Barrel and mount of a double-acting air cylinder, 10 mm bore; 60,000 a year. Depths run from the front face, on one axis.
- Rod seal 4 x 7.2 x 2.1, heel at 2, under a washer 8 x 1 that must be held against 30 N.
- Bush 6.03 x 5 for a 4 mm rod, pressed in from the rear.
- Piston chamber from 15 to 49. A brass piston slides in it; its seals stay between 17.4 and 46.6, and overrun 0.43 at each end.
- Rear cover: 9.9 spigot, 10.9 flange, outer face at 53.5, held by a DIN 472 circlip for 11 mm.
- Two M5 ports in one narrow side, 4 mm full thread.
- M3 screws at 7: through the broad sides 11 apart, through the narrow sides 9 apart. M3 threads in both ends, 18 apart, 5 deep.
- 4 mm round switches slide in along the broad sides.
- 10.5 bar proof; 250 N blows on the cover.
- Within 27 x 17 x 60 mm.

One block of 24 x 15 x 56 mm does it all. The section is extruded in 6063-T6 with four 4.3 mm switch grooves, then sawn and milled.

The narrow-side screw holes reach within 2.9 mm of the axis, so only a 4.3 mm rod hole passes them. The seal pocket ends ahead of them at 4.5 and the bush seat starts behind them at 9.

The barrel is honed to 10.025 mm, and 25 µm of hard anodising brings it to 10.0 with a surface the piston can run on.

The port floors are flat and leave 0.6 mm to the barrel. The 0.8 mm passages sit at 16.0 and 47.6. Their edges, at 16.4 and 47.2, stay clear of the seals with the overrun counted: 0.57 mm at the front, 0.17 mm at the rear.

At the rear a cone opens to 11 mm and leads the seals in. In front, four lugs 2.5 x 0.35 mm are staked over the washer; 30 N on 3.5 mm² is about 9 MPa.

The model, in CadQuery:

```python
"""Body. With its four lugs staked over the seal washer; otherwise as it leaves the machines."""

import math
import cadquery as cq

BORE = 10
STROKE = 20
OVERTRAVEL = 0.5  # the middle of the stroke's tolerance, +1/0
BODY_L, BODY_W, BODY_H = 36 + STROKE, 24, 15
CORNER_R, LIP_R = 0.4, 0.2
SLOT_D, SLOT_MOUTH = 4.3, 3  # round groove for 4 mm auto switches (D-A9, D-M9)
SLOT_PITCH, SLOT_SINK = 13, 2.3
COAT = 0.025  # hard anodising; half of it grows outward, so it closes a hole by its own thickness
CROSS_Z, CROSS_D = 7, 3.2  # for M3 screws
BROAD_PITCH, NARROW_PITCH = 11, 9
CBORE_D, CBORE_DEPTH = 6, 5  # for ISO 4762 M3 heads
END_M, END_LEAD, END_DEPTH, END_PITCH = 3, 0.5, 5, 18  # M3 x 0.5, two in each end face
CROSS_SINK = 0.3  # chamfer at each mouth of the cross holes and counterbores
SINK = 0.2  # chamfer at the mouth of a thread or pocket
TAP_LEAD, TAP_ROOM = 1.5, 1.5  # in pitches: a bottoming tap's lead beyond the full thread, and the core hole under its tip
PORT_M, PORT_LEAD, PORT_THREAD = 5, 0.8, 4  # full thread for the 4 mm stud of an M5 x 0.8 push-in fitting
FRONT_PORT_Z, REAR_PORT_Z = 16.5, BODY_L - 10
PASSAGE_D = 0.8
FRONT_PASSAGE_SHIFT = 0.5  # ahead of its port's axis, so that the seal stays off it when the bumper gives
REAR_PASSAGE_SHIFT = 1.6  # the rear passage isn't slanted, but set off so far, to open behind the retracted seal
RECESS_D, RECESS_Z = 10.5, 0.3
WASHER_SEAT_D, WASHER_SEAT_Z = 8.1, 2
SEAL_SEAT_D, SEAL_SEAT_Z = 7.2, 4.5
ROD_HOLE_D = 4.3
BUSH_D, BUSH_SEAT_Z = 6, 9
BUSH_SEAT_D = BUSH_D + 0.02  # reamed over, so that it is about 6 when coated
BUSH_PILOT_D, BUSH_PILOT_L, DRILL_POINT = 6.2, 1, 118  # starts the bush square, and ends in the drill's cone
FRONT_WALL = 15
REAMER_SHORT, BUSH_CORE_D, BORE_CORE_D = 0.5, 5.5, 9.8  # each reamer stops short of its drilled floor
MOUTH_D, MOUTH_Z = 11, BODY_L - 3.5  # its cone leads the seals in and stops the cover
RING_GROOVE_D, RING_GROOVE_W = 11.4, 1.1  # DIN 472, bore 11
LEAD_IN = 0.3
LEAD_ANGLE = 30
STAKES, STAKE_W = 4, 2.5  # on the diagonals
DENT_D, DENT_Z = 9, 0.65
LUG_SPAN = 7.2  # between the straight edges of two facing lugs
HALF_L = 5.25
BUMPER_T = 1.5
WASHER_T = 1
COVER_L = 4.5
RING_T = 1
BARREL_D = BORE + COAT  # honed to Ra 0.2; coated it is 10 H8, Ra 0.4
END_TAPPED, PORT_TAPPED = END_DEPTH + TAP_LEAD * END_LEAD, PORT_THREAD + TAP_LEAD * PORT_LEAD  # to the tap's tip
END_DRILLED, PORT_DRILLED = END_TAPPED + TAP_ROOM * END_LEAD, PORT_TAPPED + TAP_ROOM * PORT_LEAD
PASSAGE_ZS = (FRONT_PORT_Z - FRONT_PASSAGE_SHIFT, REAR_PORT_Z + REAR_PASSAGE_SHIFT)
WASHER_Z = WASHER_SEAT_Z - WASHER_T
BUSH_CORE_Z, BUSH_PILOT_Z, REAMED_Z = BUSH_SEAT_Z - REAMER_SHORT, FRONT_WALL - BUSH_PILOT_L, FRONT_WALL + REAMER_SHORT
TRAVEL = STROKE + OVERTRAVEL
BUMPER_END = HALF_L + BUMPER_T
PISTON_Z = FRONT_WALL + BUMPER_END
COVER_Z = PISTON_Z + TRAVEL + BUMPER_END
RING_Z = COVER_Z + COVER_L
RING_GROOVE_Z = RING_Z + RING_T - RING_GROOVE_W
LEAD_SLOPE = math.tan(math.radians(LEAD_ANGLE))
LEAD_FLARE = 2 * LEAD_IN * LEAD_SLOPE


def revolved(points):
    """A solid from (diameter, z) corners in the XZ plane, revolved about Z."""
    return cq.Workplane("XZ").polyline([(d / 2, z) for d, z in points]).close().revolve()


def extruded_body():
    """The extrusion: a rectangle with two switch grooves in each broad face."""
    grooves = (
        cq.Workplane()
        .rarray(SLOT_PITCH, BODY_H - 2 * SLOT_SINK, 2, 2)
        .circle(SLOT_D / 2)
        .extrude(BODY_L)
    )
    mouths = (
        cq.Workplane()
        .rarray(SLOT_PITCH, BODY_H, 2, 2)
        .rect(SLOT_MOUTH, 2 * SLOT_SINK)
        .extrude(BODY_L)
    )
    return (
        cq.Workplane()
        .rect(BODY_W, BODY_H)
        .extrude(BODY_L)
        .edges("|Z")
        .fillet(CORNER_R)
        .cut(grooves)
        .cut(mouths)
        .edges("|Z")
        .filter(lambda e: math.isclose(abs(abs(e.Center().x) - SLOT_PITCH / 2), SLOT_MOUTH / 2, abs_tol=1e-4))
        .fillet(LIP_R)
    )


def mouth(d, z, way):
    """(diameter, z) of the lead-in of a bore that starts at z and runs that way."""
    return [(d + LEAD_FLARE, z), (d, z + way * LEAD_IN)]


def pair(pitch):
    """Two points on the local x axis, centred."""
    return [(-pitch / 2, 0), (pitch / 2, 0)]


staked = True

pilot_cone = (BUSH_PILOT_D - BUSH_SEAT_D) / 2 / math.tan(math.radians(DRILL_POINT / 2))
body = extruded_body()

# Recess, washer seat, seal pocket, rod hole, bush seat, barrel and mouth, all on one axis
body = body.cut(revolved([
    (0, 0), (RECESS_D, 0), (RECESS_D, RECESS_Z),
    *mouth(WASHER_SEAT_D, RECESS_Z, 1), (WASHER_SEAT_D, WASHER_SEAT_Z),
    *mouth(SEAL_SEAT_D, WASHER_SEAT_Z, 1), (SEAL_SEAT_D, SEAL_SEAT_Z),
    *mouth(ROD_HOLE_D, SEAL_SEAT_Z, 1), (ROD_HOLE_D, BUSH_CORE_Z), (BUSH_CORE_D, BUSH_CORE_Z), (BUSH_CORE_D, BUSH_SEAT_Z),
    (BUSH_SEAT_D, BUSH_SEAT_Z), (BUSH_SEAT_D, BUSH_PILOT_Z - pilot_cone), (BUSH_PILOT_D, BUSH_PILOT_Z), (BUSH_PILOT_D, FRONT_WALL),
    (BORE_CORE_D, FRONT_WALL), (BORE_CORE_D, REAMED_Z), (BARREL_D, REAMED_Z),
    (BARREL_D, MOUTH_Z - (MOUTH_D - BARREL_D) / 2 / LEAD_SLOPE), (MOUTH_D, MOUTH_Z),
    *reversed(mouth(MOUTH_D, BODY_L, -1)), (0, BODY_L),
]))
body = body.cut(
    cq.Workplane(origin=(0, 0, RING_GROOVE_Z)).circle(RING_GROOVE_D / 2).extrude(RING_GROOVE_W)
)

# Counterbored holes through the broad faces
for side in (1, -1):
    face = cq.Workplane(cq.Plane((0, side * BODY_H / 2, CROSS_Z), (1, 0, 0), (0, side, 0)))
    body = (
        body.copyWorkplane(face)
        .pushPoints(pair(BROAD_PITCH))
        .cskHole(CBORE_D, CBORE_D + 2 * CROSS_SINK, 90, CBORE_DEPTH)
        .copyWorkplane(face)
        .pushPoints(pair(BROAD_PITCH))
        .hole(CROSS_D, BODY_H / 2)
    )

# Holes through the narrow faces
for side in (1, -1):
    face = cq.Workplane(cq.Plane((side * BODY_W / 2, 0, CROSS_Z), (0, 1, 0), (side, 0, 0)))
    body = (
        body.copyWorkplane(face)
        .pushPoints(pair(NARROW_PITCH))
        .cskHole(CROSS_D, CROSS_D + 2 * CROSS_SINK, 90, BODY_W / 2)
    )

# Tapped holes in both ends, flat-bottomed to keep a wall to the rear port
for z, out in ((0, -1), (BODY_L, 1)):
    face = cq.Workplane(cq.Plane((0, 0, z), (1, 0, 0), (0, 0, out)))
    body = (
        body.copyWorkplane(face)
        .pushPoints(pair(END_PITCH))
        .cskHole(END_M, END_M + 2 * SINK, 2 * LEAD_ANGLE, END_TAPPED)
        .copyWorkplane(face)
        .pushPoints(pair(END_PITCH))
        .hole(END_M - END_LEAD, END_DRILLED)
    )

# Ports, and the passages from their floors to the bore
port_face = cq.Workplane("YZ", origin=(BODY_W / 2, 0, 0))
ports = [(0, z) for z in (FRONT_PORT_Z, REAR_PORT_Z)]
body = (
    body.copyWorkplane(port_face)
    .pushPoints(ports)
    .cskHole(PORT_M, PORT_M + 2 * SINK, 90, PORT_TAPPED)
    .copyWorkplane(port_face)
    .pushPoints(ports)
    .hole(PORT_M - PORT_LEAD, PORT_DRILLED)
)
body = body.cut(
    cq.Workplane("YZ").pushPoints([(0, z) for z in PASSAGE_ZS]).circle(PASSAGE_D / 2).extrude(BODY_W / 2)
)

# Stakes: a hollow punch sinks the rim of the washer's seat, and the metal flows in over the washer
if staked:
    stakes = (
        cq.Workplane()
        .polarArray((LUG_SPAN + DENT_D) / 2, 180 / STAKES, 360, STAKES)
        .rect(DENT_D, STAKE_W)
        .extrude(WASHER_Z)
        .intersect(cq.Workplane().circle(DENT_D / 2).extrude(WASHER_Z))
    )
    body = body.union(stakes).cut(stakes.translate((0, 0, DENT_Z - WASHER_Z)))

result = body
```
